- Mounts an emergency stop button in the side of a vehicle that works among people.
- Datum: the inner face of the 1.5 mm side cover, at the middle of its 46 x 42 window.
- The button fits a 22.3 mm panel hole, with a nut behind. Its 34 mm head rises 16 above the panel face.
- A safety bumper lower down stands 16 out from the cover. It must touch a wall before the button does, with at least 5 mm to spare.
- A palm must still be able to hit the head; allow 250 N.
- Two M3 studs point inward from the cover, 32 either side of the middle.
- 100 are needed each year, for dry indoor use.

Mounted straight on the cover, the button would stand out as far as the bumper and take the knocks. I sink it 5.5 mm behind the sheet. The head then stands 9 proud: enough for a palm, and 7 behind the bumper's face.

The recess has the window's own size, 46 x 42, which leaves 6 and 4 mm round the head. Its floor is 4 thick, and the button's nut clamps on that.

A 78 x 56 flange, 3 thick, sits on the two studs. A 250 N blow pulls 125 N on each, on a lever of 6.5 mm from the cup's wall. If some 20 mm of the flange's width takes it, that is about 27 MPa, against the 45 or so that PA12 bears.

Recess, walls and flange come out of the powder printer in one piece. At 100 a year a mould would cost more than it saves.

CAD program (CadQuery, mm):

```python
"""Stop cup."""

import cadquery as cq

SIDE_STOP_SIZE = (46, 42)
STOP_CUP_DEPTH = 5.5
STOP_CUP_FLANGE, STOP_STUDS = (78, 56, 3), 32
BUTTON_HOLE = 22.3  # IEC 60947-5-1 panel hole
TOP_T = 4
BOTH = (-1, 1)
CLEAR = {2.5: 2.9, 3: 3.4, 4: 4.5, 5: 5.5, 6: 6.6, 8: 9}

flange = cq.Workplane("XY").rect(*STOP_CUP_FLANGE[:2]).extrude(-STOP_CUP_FLANGE[2])
body = (
    cq.Workplane("XY")
    .rect(SIDE_STOP_SIZE[0] + 5, SIDE_STOP_SIZE[1] + 5)
    .extrude(-(STOP_CUP_DEPTH + TOP_T))
)
pocket = cq.Workplane("XY").rect(*SIDE_STOP_SIZE).extrude(-STOP_CUP_DEPTH).edges("|Z").fillet(3)

cup = (
    flange.union(body)
    .cut(pocket)
    .copyWorkplane(cq.Workplane("XY"))
    .pushPoints([(0, 0)])
    .hole(BUTTON_HOLE)
    .copyWorkplane(cq.Workplane("XY"))
    .pushPoints([(s * STOP_STUDS, 0) for s in BOTH])
    .hole(CLEAR[3])
)

result = cup
```
